- One of a pair that carries the push from the lever to the blade of a hand shear, one on each side of both.
- It turns on two 9.94 mm pins, 45.5 mm apart.
- Along the pins there is 6.5 mm between the lever's face and whatever retains the link. Allow for paint and for the plate's tolerance.
- The frame passes close by: stay within 17 mm of the line between the pin centres, and of either centre.
- Load: 4.25 kN in compression, half of the pair's 8.5 kN.
- Slow swinging motion, greased at assembly; dust and swarf.
- 6,000 a year; no press tools.

Plate of 6 mm fills the 6.5 mm space and leaves 0.25 mm on each face for paint and tolerance. Mild steel S235 is enough: on a 10 mm bore the load bears with 4,250 / (10 × 6) = 71 MPa.

The outline is a plain slot shape, 28 mm wide with round ends. It stays 3 mm inside the room allowed and leaves 9 mm of metal beside each bore, more than the plate's thickness, so the holes can be reamed without distorting the rim.

With no press tool to pay for, the link is laser cut. The holes are cut small and reamed in a jig, which sets both their size and the 45.5 mm between them. Tumbling takes off the burrs, and the bores are masked for painting. The link has no left or right, so the fitter can't put it on the wrong way round.

The model, in CadQuery:

```python
"""Link."""

import cadquery as cq

PIN_BORE = 10
LINK_L = 45.5
LINK_W = 28
LINK_T = 6

result = (
    cq.Workplane("XY")
    .slot2D(LINK_L + LINK_W, LINK_W)
    .extrude(LINK_T)
    .pushPoints([(-LINK_L / 2, 0), (LINK_L / 2, 0)])
    .circle(PIN_BORE / 2)
    .cutThruAll()
)
```
